- Job: carries the post of a hand-set sprue gripper arm on a robot's tool frame.
- Datum: the post's axis. The post has a 12 mm square foot and an M6 thread, and is screwed on from the other side. It must turn all round when slackened.
- Under the post: an 18 mm washer, and a screw head standing 9.2 mm deep. Both hang past the end of the frame member.
- Frame member: 30 mm wide, one pair of M4 threads 14 mm apart, 8 mm from its end. The part must slide at least 15 mm on these screws.
- Load: 1.2 N m of tilt from the post. The gripper tips are 227 mm from the frame and should move no more than about 2 mm with the post set closest to the member.
- Warm, dry hall; 400 a year.

Everything here lies in one plane, so it is a flat profile laser-cut from 3 mm 6061-T6 and anodised, with no machining. The post sits at a round end of 14 mm radius, in a 6.6 mm hole. The plate is 28 mm wide to stay within the member.

Two slots, 22.5 × 4.5 mm and 14 mm apart, give the M4 screws 18 mm of travel. The nearest screw position is 19 mm from the post. The member then ends 11 mm from the post's axis, clear of the washer's 9 mm radius.

Stiffness sets the thickness. Over those 19 mm the plate tilts 1200 × 19 / (69 000 × 63) = 0.005 rad, which is 1.2 mm at the tips. A 2 mm plate would let them move 4 mm. With the post slid right out, the 3 mm plate gives nearly 3 mm. Across the slots the stress is 1200 / 28.5 = 42 MPa, which is low for this alloy.

The part in FreeCAD (millimetres):

```python
"""Foot plate."""

import FreeCAD as App
import Part
from FreeCAD import Vector

CLEAR = {3: 3.4, 4: 4.3, 5: 5.5, 6: 6.6}  # clearance drills
FOOT_W, FOOT_L, FOOT_T, FOOT_CORNER = 28, 43.5, 3, 1.5  # FOOT_L from the post to the square end
FOOT_SLOT_W, FOOT_SLOT_L, FOOT_SLOT_X, FOOT_SLOT_PITCH = 4.5, 22.5, 28, 14  # for M4 frame screws
POST_SCREW = 6


def slot(x, y):
    r = FOOT_SLOT_W / 2
    x0 = x - FOOT_SLOT_L / 2 + r
    x1 = x + FOOT_SLOT_L / 2 - r
    edges = [
        Part.LineSegment(Vector(x0, y - r, 0), Vector(x1, y - r, 0)).toShape(),
        Part.Arc(Vector(x1, y - r, 0), Vector(x1 + r, y, 0), Vector(x1, y + r, 0)).toShape(),
        Part.LineSegment(Vector(x1, y + r, 0), Vector(x0, y + r, 0)).toShape(),
        Part.Arc(Vector(x0, y + r, 0), Vector(x0 - r, y, 0), Vector(x0, y - r, 0)).toShape(),
    ]
    return Part.Face(Part.Wire(edges)).extrude(Vector(0, 0, FOOT_T))


half = FOOT_W / 2
sides = Part.makePolygon([
    Vector(0, -half, 0),
    Vector(FOOT_L - FOOT_CORNER, -half, 0),
    Vector(FOOT_L, -half + FOOT_CORNER, 0),
    Vector(FOOT_L, half - FOOT_CORNER, 0),
    Vector(FOOT_L - FOOT_CORNER, half, 0),
    Vector(0, half, 0),
])
round_end = Part.Arc(Vector(0, half, 0), Vector(-half, 0, 0), Vector(0, -half, 0)).toShape()
outline = Part.Wire(sides.Edges + [round_end])

plate = Part.Face(outline).extrude(Vector(0, 0, FOOT_T))
plate = plate.cut(Part.makeCylinder(CLEAR[POST_SCREW] / 2, FOOT_T))
for y in (-FOOT_SLOT_PITCH / 2, FOOT_SLOT_PITCH / 2):
    plate = plate.cut(slot(FOOT_SLOT_X, y))

result = plate
Part.show(result)
```
